The lift-out dirt container of a pool robot. Sizes in mm; x across, y along, z up from the floor, origin at the robot's centre.

- Straddles a sealed module 110 long in y, its top at z 101.3. A tower with an oval flange of 193 x 101 passes up through the container. Round it a soft lip, 202 x 110, stands at z 107.9 and wants about 1 of squeeze.
- Water enters from two throats, 174 x 13, at y ±118. Each has a 5 thick sponge on a land at z 32, to be squeezed by 1.5.
- Silicone flaps close inlets and drains, each on three 3.2 studs, 70 apart.
- Two upright filter frames, 243 x 49.6 x 3, stand at y ±55 to ±58 under a flat filter at z 160.
- The lid's catch windows span z 147.5 to 154: two, 13 wide, at x ±55 in front, and one, 35 wide, behind.
- Room: 260 in x; 264 in y up to z 85, 270 above.
- Holds 3 litres or 1 kg of wet leaves and drains when lifted. 30,000 a year.

The module splits the room, so the container becomes a saddle: two deep bins joined by a bridge over the module, in one ABS moulding with 3 mm walls and 1° of draft. The rim is 252 x 262 mm, and the bins hold about 3.3 litres.

Each inlet rises as a chimney to z 72, some 31 mm above the bin's floor. The flap lies on its top, so dirt that has settled does not lie against it until the two bins hold about 0.7 litres. Fuller bins cover their flaps, and the water that enters must then lift the dirt with them. Hollow bosses carry the flap's studs without thick plastic.

Under each inlet a bead 1.8 mm wide and 2 mm high sinks into the sponge. A narrow bead needs far less force than the flat floor would.

Eight windows in each bin's floor, about 19 x 13 mm, drain it; the bars between them support a mesh.

Guides at the walls and a 6 mm sill hold the upright filters against the suction. Outside the rim, three barbs catch the lid: two of 12 mm and one of 34 mm.

The model, in FreeCAD:

```python
"""Debris container."""

import math

import FreeCAD as App
import Part
from FreeCAD import Vector

WALL = 3
THIN_WALL = 2.5
RIB = 1.8
DRAFT = 1
LEAST_DRAFT = 0.6
SPONGE_T, GASKET_SQUEEZE = 5, 1.5  # the container's flat gaskets: soft EPDM sponge, 10 kPa at this squeeze
THROAT_TOP_Z = 32
INLET_X = 87
INLET_Y = (111.5, 124.5)
THROAT_BEAD_OUT = 2
SKIRT_Z = 156.5
SKIRT_PLAY = 0.8
HOOK_WINDOW_Z = (147.5, 154)
HOOK_BARB = 1.8
HOOKS = [(-55, -1, 22), (55, -1, 22), (0, 1, 44)]  # x, end and width of the two hooks and the buckle
BIN_OUTLINE = [(112, 131, 14), (126, 60, 40)]  # x, y and radius of the rim's corners
BIN_TOP_Z, TUNNEL_Y, TUNNEL_Z, CHIMNEY_Z = 160, 58, 107, 72
BIN_BEAD_Z, BIN_BEAD_H, GATE_PAD = THROAT_TOP_Z + SPONGE_T - GASKET_SQUEEZE, 2, (5.4, 95.5)  # the pad's diameter and y
BIN_FLOOR_Z = BIN_BEAD_Z + BIN_BEAD_H
STUD_Y = 105.5
STUDS_X = (-70, 0, 70)
STUD_D = 3.2
STUD_BARB_D = 4.4
STUD_BOSS_D = 9.5
DRAIN_STUD_Y = 85.5
DRAIN_PANES = 8
DRAIN_BAR = 3
DRAIN_Y = tuple(DRAIN_STUD_Y + STUD_Y - y for y in INLET_Y[::-1])
FILTER_T = 3
SIDE_FILTER_Y = 55
SIDE_FILTER_X = 121.5
GUIDE_L = 4
GUIDE_T = 2.4
SILL_H = 6
TOWER_STRAIGHT = 46
HEAD_FLANGE_R = 50.5
SIGNS = (1, -1)


def lean(height, draft=DRAFT):
    return abs(height) * math.tan(math.radians(draft))


def pin(d, z0, z1, at=(0, 0), draft=DRAFT):
    """A round boss or core pin, d across at z0, that narrows toward z1 (widens, if draft is negative)."""
    base, axis = Vector(*at, z0), Vector(0, 0, math.copysign(1, z1 - z0))
    if not draft:
        return Part.makeCylinder(d / 2, abs(z1 - z0), base, axis)
    return Part.makeCone(d / 2, d / 2 - lean(z1 - z0, draft), abs(z1 - z0), base, axis)


def neighbours(points):
    return zip([points[-1], *points], points, [*points[1:], points[0]])


def outline(corners, z=0):
    """A flat closed wire through corners (x, y) or (x, y, radius)."""
    rounds = []
    for (a, b, c), corner in zip(neighbours([Vector(p[0], p[1], z) for p in corners]), corners):
        r = corner[2] if len(corner) > 2 else 0
        to_a, to_c = (a - b).normalize(), (c - b).normalize()
        half = to_a.getAngle(to_c) / 2
        middle = (to_a + to_c).normalize() * (r / math.sin(half) - r)
        rounds.append((b + to_a * (r / math.tan(half)), b + middle, b + to_c * (r / math.tan(half)), r))
    edges = []
    for last, (start, middle, stop, r) in zip([rounds[-1], *rounds], rounds):
        edges.append(Part.LineSegment(last[2], start).toShape())
        if r > 0:
            edges.append(Part.Arc(start, middle, stop).toShape())
    return Part.Wire(edges)


def rectangle(x0, x1, y0, y1, r=0):
    (x0, x1), (y0, y1) = sorted((x0, x1)), sorted((y0, y1))
    return [(x0, y0, r), (x1, y0, r), (x1, y1, r), (x0, y1, r)]


def heading(a, b, c):
    return ((b - a).normalize() + (c - b).normalize()).normalize()


def grown(corners, by):
    """A flat anticlockwise ring of corners (x, y, radius), moved outward."""
    ring = []
    for (a, b, c), corner in zip(neighbours([Vector(p[0], p[1], 0) for p in corners]), corners):
        along = heading(a, b, c)
        p = b + along.cross(Vector(0, 0, by)) * (1 / along.dot((c - b).normalize()))
        ring.append((p.x, p.y, corner[2] + by if corner[2] else 0))
    return ring


def drafted(corners, z0, z1, draft=DRAFT):
    """The outline at z0, drawn to z1 and narrowing on the way."""
    if not draft:
        return Part.Face(outline(corners, z0)).extrude(Vector(0, 0, z1 - z0))
    return Part.makeLoft([outline(corners, z0), outline(grown(corners, -lean(z1 - z0, draft)), z1)], True, True)


def block(x0, x1, y0, y1, z0, z1, r=0, draft=DRAFT):
    return drafted(rectangle(x0, x1, y0, y1, r), z0, z1, draft)


def oval(r, z0, z1):
    """The tower's plan: two half rounds of radius r."""
    x = TOWER_STRAIGHT
    plan = Part.Wire([
        Part.LineSegment(Vector(-x, -r, z0), Vector(x, -r, z0)).toShape(),
        Part.Arc(Vector(x, -r, z0), Vector(x + r, 0, z0), Vector(x, r, z0)).toShape(),
        Part.LineSegment(Vector(x, r, z0), Vector(-x, r, z0)).toShape(),
        Part.Arc(Vector(-x, r, z0), Vector(-x - r, 0, z0), Vector(-x, -r, z0)).toShape(),
    ])
    return Part.Face(plan).extrude(Vector(0, 0, z1 - z0))


def along_x(corners, x0, x1):
    """A bar from x0 to x1 with corners (y, z) or (y, z, radius)."""
    bar = Part.Face(outline(corners)).extrude(Vector(0, 0, x1 - x0))
    bar.Placement = App.Placement(Vector(x0, 0, 0), App.Rotation(Vector(1, 1, 1), 120))
    return bar


def mirrored(half):
    """Corners on one side of the middle, then the same on the other side."""
    return [*half, *[(-p[0], *p[1:]) for p in half[::-1] if p[0]]]


def both_ends(shape):
    return [shape, shape.rotated(Vector(0, 0, 0), Vector(0, 0, 1), 180)]


def bin_corners(out=0):
    """The corners of the container's rim, grown by out."""
    (x0, y0, r0), (x1, y1, r1) = BIN_OUTLINE
    corners = [(x1, -y1, r1), (x1, y1, r1), (x0, y0, r0), (-x0, y0, r0), (-x1, y1, r1), (-x1, -y1, r1), (-x0, -y0, r0), (x0, -y0, r0)]
    return grown(corners, out)


def tunnel(out=0):
    """The saddle in the container that straddles the drive module."""
    return along_x(mirrored([(TUNNEL_Y + out + lean(TUNNEL_Z - 20), 20), (TUNNEL_Y + out, TUNNEL_Z + out, 2 + out)]), -140, 140)


def bin_room(wall):
    return drafted(bin_corners(lean(1) - wall), BIN_TOP_Z + 1, BIN_FLOOR_Z + wall).cut(tunnel(wall))


def throat_gasket_plan(out):
    return -INLET_X - out, INLET_X + out, INLET_Y[0] - out, INLET_Y[1] + out, 3 + out / 4


floor, roof, end = BIN_FLOOR_Z + WALL, TUNNEL_Z + WALL, BIN_OUTLINE[0][1]
within, back, pitch = drafted(bin_corners(-1), BIN_TOP_Z, BIN_FLOOR_Z + 0.5), SIDE_FILTER_Y - 0.1, (2 * INLET_X + DRAIN_BAR) / DRAIN_PANES
chimney = block(-INLET_X - 2.9, INLET_X + 2.9, INLET_Y[0] - 2.9, end + 5, floor - 1, CHIMNEY_Z, 4, LEAST_DRAFT).common(within)
inlet = block(-INLET_X - 0.4, INLET_X + 0.4, INLET_Y[0] - 0.4, INLET_Y[1] + 0.5, CHIMNEY_Z + 1, BIN_BEAD_Z - 1, 2, LEAST_DRAFT)
guides = [block(SIDE_FILTER_X - GUIDE_L, SIDE_FILTER_X + 8, s * y, s * (y + GUIDE_T), TUNNEL_Z + 1, BIN_TOP_Z, 0, LEAST_DRAFT).common(within)
          for s in SIGNS for y in (back - GUIDE_T, SIDE_FILTER_Y + FILTER_T + 0.1)]
sill = block(-SIDE_FILTER_X, SIDE_FILTER_X, back - GUIDE_T, back, TUNNEL_Z + 1, roof + SILL_H, 0, LEAST_DRAFT)
drains = [block(x, x + pitch - DRAIN_BAR, *DRAIN_Y, floor + 1, BIN_FLOOR_Z - 1, 2, 0) for x in [k * pitch - INLET_X for k in range(DRAIN_PANES)]]
outer, inner = (rectangle(*throat_gasket_plan(THROAT_BEAD_OUT + s * RIB / 2)) for s in SIGNS)
bead = drafted(outer, BIN_BEAD_Z, BIN_FLOOR_Z + 0.5, 0).cut(drafted(inner, BIN_BEAD_Z - 1, floor, 0))  # sinks into the throat gasket; set down, the container stands on it

bin_ = drafted(bin_corners(), BIN_TOP_Z, BIN_FLOOR_Z).cut(tunnel()).cut(bin_room(WALL))
features = [p for feature in (chimney, sill, bead, *guides) for p in both_ends(feature)]
features.append(pin(GATE_PAD[0], BIN_FLOOR_Z, BIN_BEAD_Z, (0, GATE_PAD[1])))
holes = [p for hole in (inlet, *drains) for p in both_ends(hole)]
holes.append(oval(HEAD_FLANGE_R + 0.8, roof + 1, TUNNEL_Z - 1))
for at in [(x, s * STUD_Y) for x in STUDS_X for s in SIGNS]:  # a hollow boss for each stud of the intake flaps
    features.append(pin(STUD_BOSS_D, CHIMNEY_Z, floor - 1, at, -LEAST_DRAFT))
    holes.append(pin(STUD_BARB_D + 1, CHIMNEY_Z - THIN_WALL, BIN_FLOOR_Z - 1, at, -LEAST_DRAFT))
    holes.append(pin(STUD_D, CHIMNEY_Z + 1, CHIMNEY_Z - WALL, at, 0))
for at in [(x, s * DRAIN_STUD_Y) for x in STUDS_X for s in SIGNS]:  # and a hole for each stud of the drain flaps
    holes.append(pin(STUD_BARB_D + 1, BIN_FLOOR_Z + THIN_WALL, floor + 1, at, 0))
    holes.append(pin(STUD_D, BIN_FLOOR_Z - 1, floor, at, 0))
bin_ = bin_.multiFuse(features).removeSplitter().cut(holes)

barbs = []
for x, s, width in HOOKS:  # barbs for the lid
    z0, z1 = HOOK_WINDOW_Z
    barb = end + SKIRT_PLAY + lean(SKIRT_Z - z0, LEAST_DRAFT) + HOOK_BARB
    barbs.append(along_x([(s * (end - 1), z0 + 0.1), (s * barb, z0 + 0.1), (s * barb, z0 + 1), (s * (end - 0.3), z1 - 0.5), (s * (end - 1), z1 - 0.5)], x - width / 2 + 5, x + width / 2 - 5))

result = bin_.multiFuse(barbs).removeSplitter()
Part.show(result)
```
